On the nose of a cleaning robot, two copper strips meet the contacts of a charging station. This part holds and insulates them. Datum: the front face of a steel bracket, midway between the strips.

- Strips of 76 x 15 mm, centred 17 mm above and below. Their backs lie 23 mm ahead of the bracket.
- Each strip has two studs, 24 mm either side of the middle: an 8 mm collar 3 mm long, then M5 with a 15 mm washer and nut. One of the two also takes a cable lug.
- The bracket has a window 80 x 52 mm for the cables, and M4 threads 40 mm above and below the middle.
- A cover surrounds the part with a window of 117 x 65 mm.
- 40 A at 48 V, and a push from the contacts at every docking.
- 1,500 a year.

The strips carry 40 A and a poor contact gets hot, so the plastic is a flame-retardant PC-ABS, rated V0. It is injection-moulded as an open box, which leaves room behind for nuts and lugs.

The face is 113 x 61 mm, about 2 mm inside the cover's window all round. The strips are 19 mm apart on it. The walls are 3 mm, as long as the studs' collars, so the nuts clamp on the collars and don't crush the plastic. Collar holes are 8.4 mm.

A flange 30 mm wide and 94 mm high reaches past the box above and below for the two M4 screws, hidden behind the cover. The sides have 1 degree of draft and the tool opens straight. The sprue stands in a stud hole and is drilled out.

The part in build123d (millimetres):

```python
"""Charging block. The bracket's front face lies at y = -826, the middle between the strips at x = 0, z = 507; -y points forward, +z up."""

import math
from functools import cache
from build123d import *

CLEAR = {3: 3.4, 4: 4.5, 5: 5.5, 6: 6.6, 8: 9, 10: 11}  # clearance holes, ISO 273 medium
SUB = Mode.SUBTRACT


def grid(us, vs):
    return [(u, v) for u in us for v in vs]


def pair(u, centre=0):
    return centre - u, centre + u


def rect(u0, u1, v0, v1, r=0):
    return [(u0, v0, r), (u1, v0, r), (u1, v1, r), (u0, v1, r)]


def oblong(centre, w, h, r=0):
    return rect(*pair(w / 2, centre[0]), *pair(h / 2, centre[1]), r)


WALL = 3
DOCK_Y = -826
CHARGE_Z = 507
CHARGE_BLOCK = oblong((0, CHARGE_Z), 114, 62, 9)
STRIP_Z = pair(17, CHARGE_Z)
STRIP_STUDS = pair(24)
CHARGE_SCREWS = grid([0], pair(40, CHARGE_Z))
POST_COLLAR = 8
WAY = {"x": Vector(1, 0, 0), "y": Vector(0, 1, 0), "z": Vector(0, 0, 1)}


def plane(axis, at):
    return {"x": Plane.YZ.offset(at), "y": Plane.XZ.offset(-at), "z": Plane.XY.offset(at)}[axis]


def spot(axis, at, u, v):
    return {"x": (at, u, v), "y": (u, at, v), "z": (u, v, at)}[axis]


def beside(points, by, closed=False):
    """The line that runs at that distance on the left of the points."""
    spots, moved = [Vector(*p[:2]) for p in points], []
    for k, p in enumerate(spots):
        before = p - spots[k - 1] if closed or k else spots[1] - p
        after = spots[(k + 1) % len(spots)] - p if closed or k < len(spots) - 1 else before
        a, b = (WAY["z"].cross(v).normalized() for v in (before, after))
        q = p + (a + b) * (by / (1 + a.dot(b)))
        radius = points[k][2] if len(points[k]) > 2 else 0
        moved.append((q.X, q.Y, radius and max(radius - by * math.copysign(1, a.cross(b).Z), 0.5)))
    return moved


def grown(corners, by):
    area = sum(a[0] * b[1] - a[1] * b[0] for a, b in zip(corners, [*corners[1:], corners[0]]))
    return beside(corners, -by if area > 0 else by, closed=True)


def outline(corners):
    """A sketch of straight sides and rounded corners."""
    spots, edges, ends = [Vector(*c[:2]) for c in corners], [], []
    for k, p in enumerate(spots):
        a, b = (spots[k - 1] - p).normalized(), (spots[(k + 1) % len(spots)] - p).normalized()
        radius, half = corners[k][2] if len(corners[k]) > 2 else 0, math.radians(a.get_angle(b)) / 2
        ends.append((p + a * (radius / math.tan(half)), p + b * (radius / math.tan(half))))
        if radius:
            edges.append(Edge.make_three_point_arc(ends[-1][0], p + (a + b).normalized() * (radius / math.sin(half) - radius), ends[-1][1]))
        else:
            edges.append(None)
    sides = [Edge.make_line(ends[k - 1][1], ends[k][0]) if (ends[k - 1][1] - ends[k][0]).length > 1e-6 else None for k in range(len(spots))]
    return Face(Wire([e for side, arc in zip(sides, edges) for e in (side, arc) if e is not None]))


def sketch(shape):
    return shape if isinstance(shape, Face) else outline(shape)


def flared(axis, corners, a, b, draft):
    """A drafted prism: the outline at a, growing by that angle toward b."""
    wide = grown(corners, abs(b - a) * math.tan(math.radians(draft)))
    return Solid.make_loft([(plane(axis, at) * outline(c)).outer_wire() for at, c in ((a, corners), (b, wide))], ruled=True)


def cone(axis, centre, diameter, a, b, draft=0):
    base = Plane(spot(axis, a, *centre), z_dir=WAY[axis] * (b - a))
    if not draft:
        return Solid.make_cylinder(diameter / 2, abs(b - a), base)
    return Solid.make_cone(diameter / 2, diameter / 2 + abs(b - a) * math.tan(math.radians(draft)), abs(b - a), base)


def pad(axis, shape, a, b, mode=Mode.ADD):
    """Extrudes a sketch from a to b along the axis."""
    extrude(plane(axis, a) * sketch(shape), amount=abs(b - a), dir=WAY[axis] * math.copysign(1, b - a), mode=mode)


def cut(axis, shape, a, b):
    pad(axis, shape, a, b, SUB)


def posts(axis, centres, diameter, a, b, draft=0, mode=Mode.ADD):
    add([cone(axis, c, diameter, a, b, draft) for c in centres], mode=mode)


def holes(axis, centres, diameter, a, b, draft=0):
    posts(axis, centres, diameter, a, b, draft, SUB)


def edge_angles(part):
    """Each edge, with the angle by which the faces turn there: negative in a hollow corner."""
    sides = {}
    for face in part.faces():
        for edge in face.edges():
            sides.setdefault(edge, []).append((face.normal_at(edge @ 0.5), edge % 0.5))
    return [(edge, math.copysign(normal.get_angle(other), normal.cross(other).dot(way))) for edge, ((normal, way), *others) in sides.items() for other, _ in others]


def inside_corners(part, angle=40):
    return ShapeList(edge for edge, turn in edge_angles(part) if turn < -angle)


@cache
def charge_form(inset):
    return flared("y", grown(CHARGE_BLOCK, -0.5 - inset), -849 + inset, -800, 1)


with BuildPart() as block:
    add(charge_form(0))
    cut("y", rect(-100, 100, 400, 600), DOCK_Y, -790)
    pad("y", oblong((0, CHARGE_Z), 30, 94, 8), DOCK_Y - WALL, DOCK_Y)
    add(charge_form(WALL), mode=SUB)
    fillet(inside_corners(block.part), WALL / 2)
    holes("y", CHARGE_SCREWS, CLEAR[4], DOCK_Y - 5, DOCK_Y + 1)
    holes("y", grid(STRIP_STUDS, STRIP_Z), POST_COLLAR + 0.4, -850, -845)

result = block.part
```
